- Four of these carry a grinding machine by the corners of its iron bed while it is built and moved, until it stands on its own levelling screws.
- Height: the bed's machined underside must lie 100 mm above the floor, so that lifting bars pass beneath.
- Contact: at three corners the bed covers practically the whole block. At the fourth it covers only a strip 33 mm wide along one side.
- Neighbour: the nearest levelling screw is 20 mm thick and stands 10 mm out of the bed. Its axis is 93 mm along the bed from the block's middle, and it must stay free.
- Load: the machine weighs up to 2,790 kg. On an uneven floor two blocks may carry it all, 13.7 kN each.
- Surroundings: workshop floor with oil and coolant.
- 240 a year.

The block has to hold 13.7 kN at a height of 100 mm, in the worst place on a strip only 33 mm wide.

- **Material:** planed oak, sawn to length and painted against oil and coolant. It gives a little over high spots in the floor and doesn't scratch the bed's machined face, as a steel block could.
- **Footprint:** 88 x 100 mm. On the narrow strip the pressure is 13,700/(33 x 100) = 4.2 MPa, below the roughly 7 MPa that dry oak bears across the grain. Where the bed covers the whole block it is about 1.6 MPa.
- **Clearance:** half the width is 44 mm, which leaves 93 - 44 - 10 = 39 mm to the levelling screw.
- **Edges:** the four upright edges are rounded to 3 mm, so they splinter less when the block is handled.

A plain block needs only saw cuts and a rounding cutter, which suits 240 a year.

The part in CadQuery (millimetres):

```python
"""Floor block."""

import cadquery as cq

BED_Z0 = 100
FLOOR_BLOCK = (88, 100, BED_Z0)

result = (
    cq.Workplane("XY")
    .box(*FLOOR_BLOCK, centered=(True, True, False))
    .edges("|Z")
    .fillet(3)
)
```
